A vehicle's front guard is bolted to the frame halfway up, and its lower half would swing if someone pushed it. This part ties the guard's upright to the side wall of the housing behind.

- Datum: an M6 thread in the wall, screwed from outside.
- The upright is a vertical round steel tube, 32 mm in diameter. Its axis is 78.5 mm ahead of the screw, and its outer side lies flush with the wall's outer face.
- The wall ends 14 mm ahead of the screw; from there to the tube the part spans open air.
- Load along the part: up to 1.3 kN, push or pull.
- The guard has to come off with hand tools.
- Outdoors, within reach of hands.
- One each side: 80 a year.

Since tube and wall are flush, a flat strip reaches both without a joggle. It is laser-cut from 4 mm S235, 26 mm wide and 97 mm long.

One end has a 6.6 mm hole for the M6 screw, 13 mm from the edge. The other lies across the side of the tube and ends 5.5 mm past its axis, so that it can be welded ahead of and behind the line where they touch. The link stays on the guard, and only the screw is undone.

The weakest section is at the hole: (26 - 6.6) x 4 = 78 mm², which sees 17 MPa at 1.3 kN. In compression a strip this short yields, at about 18 kN, before it buckles. So strength would allow less; 4 mm is for handling while the guard is off the vehicle. The strip then stands out 90 mm from its weld, and stays bent from about 180 N at its tip (69 mm³ x 235 MPa / 90 mm). That takes knocks, but not a boot or a hard shove by hand, so the guard is laid down with its links clear of the ground and of feet.

Corners are rounded to 8 mm and the piece is tumbled, as it stands out where hands pass. It is flat, so the same one fits both sides.

The model, in build123d:

```python
"""Front link."""

import math
from build123d import *

def sin(degrees):
    return math.sin(math.radians(degrees))


def tan(degrees):
    return math.tan(math.radians(degrees))


CLEAR = {3: 3.4, 4: 4.5, 5: 5.5, 6: 6.6, 8: 9, 10: 11, 12: 12.5, 14: 15}  # clearance holes
LINK_REACH, LINK_W, LINK_T = {"rear": 56, "front": 84}, 26, 4
CUT = Mode.SUBTRACT


def outline(corners, plane=Plane.XY):
    """A closed sketch through corners (u, v), or (u, v, radius) where it is rounded."""
    points, turns, edges = [Vector(*c[:2]) for c in corners], [], []
    for k, (corner, here) in enumerate(zip(corners, points)):
        back, on = (points[k - 1] - here).normalized(), (points[(k + 1) % len(points)] - here).normalized()
        radius, half = corner[2] if len(corner) > 2 else 0, back.get_angle(on) / 2
        reach = radius / tan(half)
        turns.append([here + back * reach, here + (back + on).normalized() * (radius / sin(half) - radius), here + on * reach] if reach > 1e-6 else [here])
    for k, turn in enumerate(turns):
        if (turn[0] - turns[k - 1][-1]).length > 1e-6:
            edges.append(Edge.make_line(turns[k - 1][-1], turn[0]))
        if len(turn) == 3:
            edges.append(Edge.make_three_point_arc(*turn))
    face = Face(Wire(edges))
    return plane * (face if face.normal_at().Z > 0 else -face)


def panel(u, v, radius=0, plane=Plane.XY):
    """A rectangle from u[0] to u[1] and from v[0] to v[1]."""
    return outline([(u[0], v[0], radius), (u[1], v[0], radius), (u[1], v[1], radius), (u[0], v[1], radius)], plane)


def both_ways(half):
    return -half, half


def circles(centres, d, plane=Plane.XY):
    with BuildSketch(plane) as sketch:
        with Locations(*centres):
            Circle(d / 2)
    return sketch.sketch


reach = LINK_REACH["front"]

with BuildPart() as link:
    extrude(panel((-LINK_W / 2, reach), both_ways(LINK_W / 2), 8), LINK_T)
    extrude(circles([(0, 0)], CLEAR[6]), LINK_T, mode=CUT)

result = link.part
```
